A blade spindle turns at 3000 rpm beneath a mower deck, and this housing holds its two sealed 25 x 52 x 15 mm bearings. Down from the deck's underside, the upper bearing fills 0 to 15 mm and the lower one 34.3 to 49.3 mm, the spindle's 32 mm shoulder passes out below, and its 68 mm flange turns from 54.2 mm down; the 2.7 mm deck plate has a 44 mm hole on the axis and four M8 bolts from above on an 82 mm circle. If a blade is lost, 5.2 kN whirls round 74 mm below the deck; wet grass packs everywhere, and 600 are needed a year.

Both bearings must share one true bore square to the deck, so I turn a cup from 6061-T6 bar and cut flange face and bore in one chucking. The lower bearing rests on a 3 mm lip. The upper one ends flush with the flange, and the deck plate, whose hole is smaller than the bearing, holds it down. No circlip is needed.

The lip's 44 mm opening clears the spindle. The cup ends 52.3 mm down, so under 2 mm is left above the turning flange, which keeps long grass from the seals.

The wall is 6 mm. A lost blade puts 5.2 kN x 74 mm = 385 N m on the flange. As the force whirls, the worst tilt is about a line through two of the four bolts. The other two stand 41 mm off it, and the one on the lifting side then pulls with 385 N m / (2 x 41 mm) = 4.7 kN. The flange is 12 mm thick for that, which gives 1.5 diameters of M8 thread in aluminium.

The model, in build123d:

```python
"""Spindle housing."""

import math
from functools import cache
from build123d import *

T_DECK = 2.66
LEAD = 0.5  # chamfer on the bore's mouth and the flange's upper edge
SEAT_FIT = 0.02  # interference of the bearings' pressed outer rings, on the diameter
SPINDLE_BEARING = (25, 52, 15)
DECK_Z = 200
DECK_UNDER = DECK_Z - T_DECK
CUP_D, CUP_FLANGE, CUP_FLANGE_T, CUP_PCD, CUP_LIP, CUP_LIP_D, CUP_Z = 64, 100, 12, 82, 3, 44, 145


def turning(*points):
    """Half section of a round piece about z, from (radius, z) or (radius, z, chamfer)."""
    corners = []
    for k, (r, z, *broken) in enumerate(points):
        here = Vector(r, z)
        corners += [here + (Vector(points[j % len(points)][:2]) - here).normalized() * broken[0] for j in (k - 1, k + 1)] if broken else [here]
    with BuildSketch(Plane.XZ) as half:
        Polygon(*corners, align=None)
    return half.sketch


def ring(at, d, count=4, start=45):
    return [(at[0] + d / 2 * math.cos(math.radians(start + 360 * k / count)), at[1] + d / 2 * math.sin(math.radians(start + 360 * k / count))) for k in range(count)]


@cache
def make_spindle_housing():
    """A cup bolted under the deck at z = 0: the lower bearing rests on its lip, and the deck holds the upper one down."""
    r, low = (SPINDLE_BEARING[1] - SEAT_FIT) / 2, CUP_Z - DECK_UNDER
    with BuildPart() as cup:
        revolve(turning((CUP_LIP_D / 2, low), (CUP_D / 2, low, 1), (CUP_D / 2, -CUP_FLANGE_T), (CUP_FLANGE / 2, -CUP_FLANGE_T, 1), (CUP_FLANGE / 2, 0, LEAD), (r, 0, LEAD), (r, low + CUP_LIP), (CUP_LIP_D / 2, low + CUP_LIP)), Axis.Z)
        with Locations(*ring((0, 0), CUP_PCD)):
            Hole(8 / 2, CUP_FLANGE_T)
    return cup.part


result = make_spindle_housing()
```
